Each front corner of a hooded greenhouse machine needs a post that hangs from the roof beam and carries the end wall, a flap lock and a gas spring. A machine has one at its left and one at its right end; 20 a year.

Heights are from the post's foot; the roof is at 1,073 mm.
- Inboard: the beam's end plate, 60 mm wide, with M8 threads at 978, 1,013 and 1,048 on the post's centre line.
- Inboard: a corner brace with two screws at 490 and 516, on the centre line.
- Inboard: a lock with two screws at 130 and 220, 8 mm forward of centre.
- Inboard: a welded boss, 25 mm across, at 90, 8 mm behind centre. The gas spring pushes on it with 250 N, 46 mm from the post's face and up to 26 degrees from vertical.
- Front: the end cover's screws at 155, 555, 1,010 and 1,045, 15 mm outboard of centre.

Damp air; low mass matters. One stock item for both ends is preferred.

A 60 mm square 6061 tube matches the end plate's width. Strength hardly matters: the spring's sideways 110 N, some 890 mm below the lowest bolt, gives 97 N m and 8 MPa. The 3 mm wall is for local loads, the boss with its 46 mm lever and the tapping screws of lock and brace.

The M8 screws have to clamp the inboard wall alone, or they would crush the tube. So that wall has 9 mm holes, and the outboard wall 16 mm holes that let the heads and the key in.

To serve both ends, the post is turned half round about its length, which swaps front and back. The cover's pilot holes therefore go through both faces, and the lock's holes are drilled 8 mm to either side of centre. That costs a few spare holes and saves a second part and jig. The tube is sawn to 1,073 mm.

CAD program (FreeCAD, mm):

```python
"""Front post."""

import FreeCAD as App
import Part
from FreeCAD import Vector

CLEAR = {3: 3.4, 4: 4.5, 5: 5.5, 6: 6.6, 8: 9, 10: 11, 12: 13.5}
PILOT = 3.8
ACCESS = {8: 16, 12: 21}  # lets a cap screw into a tube
TOP = 1318
SKIRT = 245
HALF_D = 650  # half the machine's depth, front to back
TUBE = 60
WALL = 3
BEAM_H = 120
BEAM_Y = HALF_D - TUBE / 2
CORNER_BOLTS = (-35, 0, 35)
BRACE_LEG = 450
BRACE_SCREWS = (-13, 13)
SEAM = 15
COVER_Z = (400, 800, 1255, 1290)
LOCK_Z = 400
LOCK_SCREWS = (-25, 65)
LOCK_Y = -HALF_D + 22
X = Vector(1, 0, 0)
Y = Vector(0, 1, 0)


def both(values):
    return [s * v for s in (-1, 1) for v in values]


def box_section(w, h, wall, length):
    outer = Part.makeBox(w, h, length, Vector(-w / 2, -h / 2, 0))
    inner = Part.makeBox(w - 2 * wall, h - 2 * wall, length, Vector(wall - w / 2, wall - h / 2, 0))
    return outer.cut(inner)


def drill(shape, d, depth, way, points):
    return shape.cut([Part.makeCylinder(d / 2, depth, Vector(*p), way) for p in points])


post = box_section(TUBE, TUBE, WALL, TOP - SKIRT)
post = drill(post, CLEAR[8], WALL, X, [(-TUBE / 2, 0, TOP - BEAM_H / 2 + z - SKIRT) for z in CORNER_BOLTS])
post = drill(post, ACCESS[8], WALL, -X, [(TUBE / 2, 0, TOP - BEAM_H / 2 + z - SKIRT) for z in CORNER_BOLTS])
post = drill(post, PILOT, TUBE, Y, [(SEAM, -TUBE / 2, z - SKIRT) for z in COVER_Z])
post = drill(post, PILOT, WALL, X, [(-TUBE / 2, y, LOCK_Z + z - SKIRT) for y in both([LOCK_Y + BEAM_Y]) for z in LOCK_SCREWS])
post = drill(post, PILOT, WALL, X, [(-TUBE / 2, 0, TOP - BEAM_H - BRACE_LEG + z - SKIRT) for z in BRACE_SCREWS])

result = post
Part.show(result)
```
